This plate closes a sail deployer and carries the sail's spool. One a year. Datum: midway between two boom spools at x = ±60.

- Below, 45 mm over the base: spool posts, 14.8 mm, at x = ±60, four M2.5 each on a 9.5 mm circle; arm posts, 5.9 mm, at (±21, ±39) and (±99, ±39), M2.5 each.
- Above: a foot on four M3 at (±23, ±27).
- Passing through: a 16 mm motor at (0, -17.4), a 13 mm pin puller at (0, -37), cables near (0, 2), the connector's cable near (4, 30), fed through with its 17 x 5 mm plug on.
- 25-way connector at (0, 43); sensor, M2, at (-9.3, 15.5).
- Stowed boom tips stop 46.5 mm from their spool's axis: right spool toward +x and +y, left toward -x and -y.
- Dispenser tabs: face at y = 52, M2.5 at x = ±93.5 and ±103.5; 200 N each at launch.
- Room: x ±120, y ±55.
- Film 2.5 µm thick slides over the edges.

The tab screws set the thickness: an M2.5 thread in the edge of a 4 mm plate keeps 0.75 mm of metal on each side.

All ten posts locate in seats 1 mm deep, cut in one set-up with the underside up, so the axles stand parallel. Arm posts take countersunk screws. The spool posts' holes are plain, for cap screws.

The outline is what the jobs need: a round over each spool, square ears over the arm posts, and a bridge between. The two outer rear ears run on to y = 52 for the tabs. Four short tongues end 46.5 mm from the spool axes and are the tips' stops, so no separate stops need adjusting.

Spoked windows over the spools and triangular ones in the bridge save mass. The motor has 2 mm of clearance all round, the puller 1 mm.

7075 is milled from 4 mm plate, with inner corners rounded to 1.6 mm. The plate is tumbled before anodising, since a sharp edge would cut the film.

The model, in build123d:

```python
"""Top plate."""

import math
from collections import defaultdict
from build123d import *

def polar(r, degrees, centre=(0, 0)):
    return centre[0] + r * math.cos(math.radians(degrees)), centre[1] + r * math.sin(math.radians(degrees))


def corners(x, y, centre=(0, 0)):
    return [(centre[0] + i * x, centre[1] + j * y) for i, j in ((-1, -1), (1, -1), (1, 1), (-1, 1))]


UP = (0, 0, 1)
DOWN = (0, 0, -1)
FRONT = (0, -1, 0)
PITCH = {1.6: 0.35, 2: 0.4, 2.5: 0.45, 3: 0.5, 4: 0.7, 6: 1, 8: 1.25}  # ISO metric coarse
CLEAR = {1.6: 1.8, 2: 2.2, 2.5: 2.7, 3: 3.4, 4: 4.5}
SUNK = 2.24  # head of ISO 10642, in diameters
LEAD_IN = 0.4
BOX_W = 104
TAB_FACE = BOX_W / 2
SOCKET_SHELL = (17, 5)
SOCKET_HOLES = [(-10.5, 0), (10.5, 0)]
WIDTH = 99
TOP_T = 4
SPOOL_X, POST_SQUARE, POST_SEAT, EAR, EAR_CUT = 60, 39, 1, 21, 3
TAB_SCREWS_X = (93.5, 103.5)
SPOOLS = [((-SPOOL_X, 0), 0), ((SPOOL_X, 0), 180)]  # centre and turn
PIVOTS = [p for centre, turn in SPOOLS for p in (polar(POST_SQUARE * math.sqrt(2), turn + 225 + 90 * k, centre) for k in range(4))]
GEAR_TEETH = 118
PINION_TEETH = 38
MESH_ANGLE = 14 * 180 / (GEAR_TEETH + PINION_TEETH)  # at this slant both gears mesh in phase
PINION_AT = (0, -SPOOL_X * math.tan(math.radians(MESH_ANGLE)))
HUB_FLAT = 20
GATE_ANGLE = 17
SPOKES, SPOKE_W = 8, 7
SPOOL_POST_D = 15
BUSH_PLAY = 0.2
SEAT_PLAY = 0.05
POST_SCREWS = [polar(4.75, 45 + 90 * k) for k in range(4)]
PIVOT_D = 6
GEARMOTOR_D = 16
DEPLOYER_SOCKET_AT, PULLER_AT = (0, 43), (0, -37)
TRUSS = [[(-8, 37), (15, 37), (15, 12)], [(-15, 21), (1, 21), (-15, 38)]]  # windows in the top plate's bridge; the harness's plug passes the first
GATE_SCREW_R = 53
FOOT_LEGS = corners(23, 27)
STANDOFF_T = 4
STOW_STOP = 46.5  # from a spool's axis to the edge of the top plate that the stowed standoff meets
BOOM_SPOOL = (1, 1, 0, 0)  # the spool of the boom toward +x, +y, -x and -y


def axis_at(point, way):
    """A place whose z runs along way."""
    return Plane(origin=point, z_dir=way).location


def on(points, z, centre=(0, 0)):
    return [(centre[0] + x, centre[1] + y, z) for x, y in points]


def rod(points, way, d, length, mode=Mode.ADD):
    with Locations(*[axis_at(p, way) for p in points]):
        Cylinder(d / 2, length, align=(Align.CENTER, Align.CENTER, Align.MIN), mode=mode)


def bore(points, way, d, depth):
    rod(points, way, d, depth, Mode.SUBTRACT)


def tapped(points, way, m, depth):
    """A blind thread, with its core hole three pitches deeper."""
    bore(points, way, m, depth)
    bore(points, way, m - PITCH[m], depth + 3 * PITCH[m])


def countersunk(points, way, m, depth, under=0):
    bore(points, way, CLEAR[m], depth)
    with Locations(*[axis_at(p, way) for p in points]):
        Cone(SUNK * m / 2 + under, m / 2, (SUNK - 1) * m / 2 + under, align=(Align.CENTER, Align.CENTER, Align.MIN), mode=Mode.SUBTRACT)


def lead_in(points, way, d, size=LEAD_IN):
    with Locations(*[axis_at(p, way) for p in points]):
        Cone(d / 2 + size, d / 2 - size, 2 * size, align=(Align.CENTER, Align.CENTER, Align.MIN), mode=Mode.SUBTRACT)


def seat(points, way, d, depth, size=LEAD_IN):
    """A bore with a lead-in."""
    bore(points, way, d, depth)
    lead_in(points, way, d, size)


def oblong(size, z, mode=Mode.ADD, at=(0, 0), turn=0):
    """A round-ended bar along x, between the pair z."""
    with BuildSketch(Plane.XY.offset(z[0]), mode=Mode.PRIVATE) as outline:
        with Locations(at):
            SlotOverall(*size, rotation=turn)
    extrude(outline.sketch, z[1] - z[0], mode=mode)


def spoke_windows(inner, outer):
    """The windows between the spokes of a wheel."""
    with BuildSketch(mode=Mode.PRIVATE) as windows:
        Circle(outer)
        Circle(inner, mode=Mode.SUBTRACT)
        with PolarLocations(0, SPOKES // 2, angular_range=180):
            Rectangle(3 * outer, SPOKE_W, mode=Mode.SUBTRACT)
        fillet(windows.vertices(), 2.7)
    return windows.sketch


def socket_seat(at, depth, turn=0, wide=SOCKET_SHELL[1]):
    """Slot and two threads for a Nano-D socket, through a plate that lies on z = 0."""
    oblong((SOCKET_SHELL[0] + 0.4, wide + 0.4), (0, depth), Mode.SUBTRACT, at, turn)
    bore(on([polar(x, turn) for x, y in SOCKET_HOLES], 0, at), UP, 1.6, depth)


SPOOL_POST_SCREWS = [(cx + x, cy + y) for (cx, cy), turn in SPOOLS for x, y in POST_SCREWS]


def ear(side, cut):
    with BuildSketch(mode=Mode.PRIVATE) as pad:
        Rectangle(side, side)
        chamfer(pad.vertices(), cut)
    return pad.sketch


def round_inside(sketch, r):
    """Rounds the corners at which an outline turns inward, for the cutter."""
    face, notches = sketch.faces()[0], defaultdict(Vector)
    for edge in face.edges():
        notches[edge @ 0] += edge % 0
        notches[edge @ 1] -= edge % 1
    fillet([face.vertices().sort_by_distance(p)[0] for p, way in notches.items() if way.length > 0.05 and not face.is_inside(p + way * 0.1)], r)


def tab_pads(*ears):
    """The rear ears at these distances from the middle run on to the tabs' plane."""
    with BuildSketch(mode=Mode.PRIVATE) as pads:
        with Locations(*[(side * x, TAB_FACE) for x in ears for side in (-1, 1)]):
            Rectangle(EAR, TAB_FACE - POST_SQUARE, align=(Align.CENTER, Align.MAX))
    return pads.sketch


def tab_threads(thickness):
    tapped([(side * x, TAB_FACE, thickness / 2) for x in TAB_SCREWS_X for side in (-1, 1)], FRONT, 2.5, 8)


centres = [c for c, turn in SPOOLS]
with BuildPart() as plate:
    with BuildSketch() as outline:
        with Locations(*centres):
            Circle(43)
        with Locations(*[Pos(*c) * Rot(0, 0, 45 + 90 * k) * Pos(46, 0) for c in centres for k in range(4)]):
            Rectangle(18, 15)
        with Locations(*PIVOTS):
            add(ear(EAR, EAR_CUT))
        Rectangle(2 * (SPOOL_X - POST_SQUARE), WIDTH)
        Rectangle(70, 66)
        add(tab_pads(SPOOL_X + POST_SQUARE))
        with Locations(*[Pos(*centres[n]) * Rot(0, 0, 90 * k) * Pos(STOW_STOP, POST_SQUARE) for k, n in enumerate(BOOM_SPOOL)]):
            Rectangle(18, POST_SQUARE - HUB_FLAT + STANDOFF_T + 2, align=(Align.MAX, Align.MAX))  # stops of the stowed booms
        round_inside(outline.sketch_local, 1.6)
        with Locations(*centres):
            add(spoke_windows(17, 37), mode=Mode.SUBTRACT)
        with Locations(PINION_AT):
            Circle(GEARMOTOR_D / 2 + 2, mode=Mode.SUBTRACT)
        with Locations(PULLER_AT):
            Circle(7.5, mode=Mode.SUBTRACT)
        with Locations((0, 2)):  # the through harness passes
            RectangleRounded(18, 12, 4, mode=Mode.SUBTRACT)
        for points in TRUSS:
            with BuildSketch(mode=Mode.PRIVATE) as window:
                Polygon(*points, align=None)
                fillet(window.vertices(), 2.7)
            add(window.sketch, mode=Mode.SUBTRACT)
    extrude(amount=TOP_T)
    seat(on(centres, 0), UP, SPOOL_POST_D - BUSH_PLAY + SEAT_PLAY, POST_SEAT)
    seat(on(PIVOTS, 0), UP, PIVOT_D, POST_SEAT)
    countersunk(on(PIVOTS, TOP_T), DOWN, 2.5, TOP_T)
    bore(on(SPOOL_POST_SCREWS, 0), UP, CLEAR[2.5], TOP_T)
    bore(on(FOOT_LEGS, 0), UP, 3, TOP_T)
    tab_threads(TOP_T)
    bore([(*polar(GATE_SCREW_R, GATE_ANGLE, centres[0]), 0)], UP, CLEAR[2], TOP_T)
    socket_seat(DEPLOYER_SOCKET_AT, TOP_T)

result = plate.part
```
